Round the front of our carousel we want a smooth, painted wall. It carries no load beyond a hand leaning on it, and it works at room temperature.

Take the carousel axis as datum, x to the right. The turning disc inside has a radius of 139 mm. The wall stands from z 82 to z 192 above the bench. A floor plate fits inside its lower edge, and a rim plate lies on top; both will be cut to your curve.

At the left, the wall meets the face of a flat panel 152 mm behind the axis; that panel starts at x -166. At the right it must run out flush with a 4 mm panel whose edge is at x 190 and which lies 152 to 156 mm behind the axis. Stay within 180 mm in front of the axis. We make 200 a year and can't pay for a mould.

With no mould allowed, I make the wall from one strip of 4 mm flame-retardant ABS. It is about 840 mm long and 110 mm high, sawn to size and bent hot over a form. I don't have it laser-cut: that melts the edges and drives poisonous fumes out of flame-retardant ABS. Bonded to floor and rim it becomes stiff, and it is painted after bonding.

The main curve has an outer radius of 164 mm, so its inner face clears the disc by 21 mm. On the left it runs straight back and butts against the panel. The right-hand joint lies at x 190, outside the drum, so the wall has to flare out. The curve goes on for 210° in all, turns back through a tight bend, and runs straight for about 70 mm to the panel. A last bend brings it flush and square to the panel's edge.

No bend is tighter inside than 4 mm, the sheet's own thickness. A 5 mm straight separates the large curve from the reverse bend.

CAD program (OpenSCAD, mm):

```openscad
// Drum band. Origin on the carousel axis, at the wall's lower edge (82 above the bench); y runs to the rear.

$fn = 360;

AXIS_Y = -156;
DRUM_R = 164;
DRUM_Z = 82;
RIM_Z = 196;
SHELL_T = 4;
DRUM_WRAP = 210;
SHOULDER_ANGLE = 56.2;
EASE = 5;  // a short straight between two bends
JOINT_X = 190;  // the wall curves out flat and meets the right-hand panel's edge square
JOINT_R = 8;

FACE_Y = -AXIS_Y - SHELL_T;
height = RIM_Z - SHELL_T - DRUM_Z;

function polar(r, angle) = r * [cos(angle), sin(angle)];

function arc(centre, r, from, to) =
    let (steps = ceil($fn * abs(to - from) / 360))
    [for (i = [0:steps]) centre + polar(r, from + (to - from) * i / steps)];

function reverse(points) = [for (i = [len(points) - 1:-1:0]) points[i]];

// The bend from the drum into the shoulder
DRUM_END = DRUM_WRAP - 180;
SHOULDER_NORMAL = SHOULDER_ANGLE + 90;
BEND = polar(DRUM_R + SHELL_T, DRUM_END) + polar(EASE, DRUM_END + 90);
BEND_END = BEND + polar(SHELL_T, SHOULDER_NORMAL);

// The straight shoulder, and the bend from it to the joint
SHOULDER = (FACE_Y - BEND_END[1]) / sin(SHOULDER_ANGLE) - JOINT_R * tan(SHOULDER_ANGLE / 2);
JOINT = BEND_END + polar(SHOULDER, SHOULDER_ANGLE) - polar(JOINT_R, SHOULDER_NORMAL);

// One face of the wall, from the left-hand end round the front to the joint
function curve(inset = 0) = [
    [-DRUM_R + inset, FACE_Y],
    each arc([0, 0], DRUM_R - inset, 180, 180 + DRUM_WRAP),
    each arc(BEND, SHELL_T + inset, DRUM_END + 180, SHOULDER_NORMAL),
    each arc(JOINT, JOINT_R + inset, SHOULDER_NORMAL, 90),
    [JOINT_X, FACE_Y + inset]
];

linear_extrude(height)
    polygon(concat(curve(), reverse(curve(SHELL_T))));
```
